Please design the dirt container that forms the foot of a hand-slid desk vacuum. Datum: centre of its underside, z up, angles anticlockwise from x.

- It holds 5 g of crumbs and leads 1.8 l/s of air up its middle to a 16 mm neck at z = 13.3.
- Bought bristle tufts, 2.2 mm thick and 7 long, stand 3 proud and sweep at least 50 mm.
- The filter above has a rim of radius 39.1 and three lugs reaching 39.9, 10 wide. Their upper and lower faces slope at 45°, so that each spans z = 9.2 to 11.7 at the rim and 10 to 10.9 at its tip. They sit at 16°, 136° and 256° when locked, and at 20° more when open.
- Its sealing lip is a cone of radius 38.65 at z = 5, widening upward at 30° to the axis.
- Its three spring tongues, 8 wide at 0°, 120° and 240°, have tips at radius 40.2, z = 20.7. They should hold the lock to 0.3 N m.
- Exhaust rises outside radius 38. The head's rim, radius 42, starts at z = 26.2.

Expect 0.75 m falls. 200,000 a year.

The cup must store, seal, lock and sweep, so one ABS injection moulding does all four.

A tube with a 16 mm bore rises to z = 13, and the crumbs lie in the ring round it. Its mouth is flared by 2.5 mm. Twenty-four blind bosses take the tufts 4 mm deep in six spiral arms, out to radius 29.5, which sweeps at least 53 mm in any direction.

Inside the wall, a 30° cone meets the filter's lip all round. Above it runs a shelf on which the lugs ride until they drop into three slots; the slots' ends stop the 20° turn. Each hook over a lug is a bead 0.75 mm deep with 45° faces. At 1.9 % of the bore it strips off the core, so the tool needs no slides.

Three ribs stand 0.5 mm in the way of the tongues' tips and make the click. The wall ends at z = 22 with a bore of radius 40.4, which leaves 4.2 mm under the head's rim for the exhaust.

The part in build123d (millimetres):

```python
"""Dust cup."""

from math import cos, degrees, radians, sin, tan
from build123d import *

CUP_H = 22
WALL = 1.6
THIN = 1.2  # inner walls
DRAFT = 1.0
BORE_DRAFT = 0.6  # bores, bosses and ribs
PLAY = 0.1
FIT = 0.15  # a side, where one moulding sits in another
CUP_R, CUP_DRAFT, CUP_EDGE_R = 41.6, 1.5, 8
CUP_LIP = 1.2  # wall above the shelf
SHELF_Z, SHELF_W, SLOT_Z = 12.4, 0.75, 8.8  # the lugs ride on the shelf until they drop in its slots
SEAT_Z = 6
SEAT_ANGLE = 30
INLET_D, INLET_H, INLET_MOUTH_R = 16, 13, 2.5
TUFT_D, TUFT_DEEP = 2.2, 4
TUFT_ARMS, TUFT_RADII, TUFT_FIRST, TUFT_SWEEP = 6, (29.5, 24.5, 19.5, 14.5), 5, 14  # spiral arms
TUFT_BOSS_D = 4.2
LUGS, LUG_AT, TWIST = 3, 16, 20
LUG_Z = 10
LUG_W = 10
LUG_H = 1.7
SLOT_MOUTH = 1.5
LOCK_PLAY, LUG_PLAY = 0.2, 0.15  # round the frame, and over a lug
TONGUE_H = 9
TONGUE_GAP = 0.2
DETENT_H, DETENT_TOP, DETENT_RAMP, DETENT_AHEAD = 0.7, 20.4, 25, 7.7  # rib over each hook, clear of the slots; the three let go at 0.3 N m
BAND_R = 42.5
UP = (Align.CENTER, Align.CENTER, Align.MIN)


def lean(height, angle=DRAFT):
    return height * tan(radians(angle))


def polar(radius, angle):
    return radius * cos(radians(angle)), radius * sin(radians(angle))


def cup_r(z):
    """The cup's outer radius at a height over its underside."""
    return CUP_R - lean(CUP_H - z, CUP_DRAFT)


def bore_r(z):
    """Its inner radius above the shelf and in the slots."""
    return cup_r(z) - CUP_LIP


def seat_r(z):
    """The radius of its seat."""
    return bore_r(SEAT_Z) - SHELF_W - lean(SEAT_Z - z, SEAT_ANGLE)


LUG_R = bore_r(LUG_Z) - FIT
FRAME_R = bore_r(LUG_Z) - SHELF_W - LOCK_PLAY
LUG_ARC = degrees(LUG_W / LUG_R)
TONGUE_TIP_R = bore_r(LUG_Z + LUG_H + TONGUE_H) - TONGUE_GAP
TUFTS = [polar(radius, TUFT_FIRST + arm * 360 / TUFT_ARMS + k * TUFT_SWEEP) for arm in range(TUFT_ARMS) for k, radius in enumerate(TUFT_RADII)]


def outline(plane, *corners):
    """A sketch through the corners (u, v), rounded where a third number gives a radius."""
    with BuildSketch(plane) as sketch:
        Polygon(*[corner[:2] for corner in corners], align=None)
        for u, v, radius in (corner for corner in corners if len(corner) == 3):
            fillet(sketch.vertices().sort_by_distance((u, v, 0))[0], radius)
    return sketch.sketch


def pin(d, start, end, draft=BORE_DRAFT, mode=Mode.ADD):
    """A round boss or hole along z: d across at start, and wider by its draft toward end (narrower, if negative)."""
    radii = d / 2, d / 2 + lean(abs(end - start), draft)
    with Locations((0, 0, min(start, end))):
        if draft:
            Cone(*(radii if end > start else radii[::-1]), abs(end - start), align=UP, mode=mode)
        else:
            Cylinder(d / 2, abs(end - start), align=UP, mode=mode)


tube_r, slim = INLET_D / 2, lean(INLET_H)
stop, far = LUG_AT - LUG_ARC / 2, LUG_AT + TWIST + LUG_ARC / 2 + degrees(PLAY / LUG_R)  # ends of a slot: locked, and open
buried, top = CUP_LIP / 3, SHELF_Z + SHELF_W
under = LUG_Z + LUG_H + LUG_PLAY - (bore_r(SHELF_Z) - SHELF_W - FRAME_R)
upper = (bore_r(top) + buried, top), (bore_r(top), top), (bore_r(SHELF_Z) - SHELF_W, SHELF_Z)
with BuildPart() as shelf:  # from one slot's open stop round to the next one's hook
    start = far - 360 / LUGS
    revolve(outline(Plane.XZ.rotated((0, 0, start)), *upper, (bore_r(SLOT_Z) - SHELF_W, SLOT_Z), (bore_r(SLOT_Z) + buried, SLOT_Z)), Axis.Z, stop - start)
    extrude(outline(Plane.YZ.rotated((0, 0, start)), (0, top - SLOT_MOUTH), (SLOT_MOUTH, top), (-1, top + 1)), BAND_R, mode=Mode.SUBTRACT)
    # the hook is a bead with both faces at 45 degrees, 1.9% of the bore: it strips off the core
    revolve(outline(Plane.XZ.rotated((0, 0, stop)), *upper, (bore_r(under) - SHELF_W, under), (bore_r(under) + buried, under - SHELF_W - buried)), Axis.Z, LUG_ARC)
with BuildPart() as detent:  # runs down to the shelf, so that it draws straight
    crest, root = TONGUE_TIP_R + TONGUE_GAP - DETENT_H, bore_r(SHELF_Z) + 2 * buried
    half = FIT + lean(root - crest, 90 - DETENT_RAMP)
    with BuildSketch(Plane.XY.offset(DETENT_TOP + 2)):
        Polygon((crest, -FIT), (root, -half), (root, half), (crest, FIT), align=None)
    extrude(amount=DETENT_TOP + 2 - SHELF_Z, dir=(0, 0, -1))
    extrude(outline(Plane.XZ, (crest, SHELF_Z), (root, SHELF_Z), (root, DETENT_TOP + lean(root - crest, 55)), (crest, DETENT_TOP)), half, both=True, mode=Mode.INTERSECT)
    pin(2 * (bore_r(SHELF_Z) + buried), SHELF_Z, CUP_H - 0.5, CUP_DRAFT, Mode.INTERSECT)
with BuildPart() as cup:
    revolve(outline(Plane.XZ, (tube_r + slim, 0, INLET_MOUTH_R), (cup_r(0), 0, CUP_EDGE_R), (CUP_R, CUP_H, 0.4), (bore_r(CUP_H), CUP_H, 0.4),
                    (bore_r(SLOT_Z), SLOT_Z), (bore_r(SLOT_Z) - SHELF_W, SLOT_Z), (seat_r(SEAT_Z), SEAT_Z), (seat_r(WALL), WALL, CUP_EDGE_R - 2),
                    (tube_r + THIN + slim, WALL, INLET_MOUTH_R - 1), (tube_r + THIN, INLET_H, 0.4), (tube_r, INLET_H)), Axis.Z)
    with PolarLocations(0, LUGS):
        add(shelf.part)
    with PolarLocations(0, LUGS, DETENT_AHEAD):
        add(detent.part)
    with Locations(*TUFTS):
        pin(TUFT_BOSS_D, TUFT_DEEP + THIN, WALL / 2, DRAFT)
        pin(TUFT_D, 0, TUFT_DEEP, -BORE_DRAFT, Mode.SUBTRACT)

result = cup.part
```
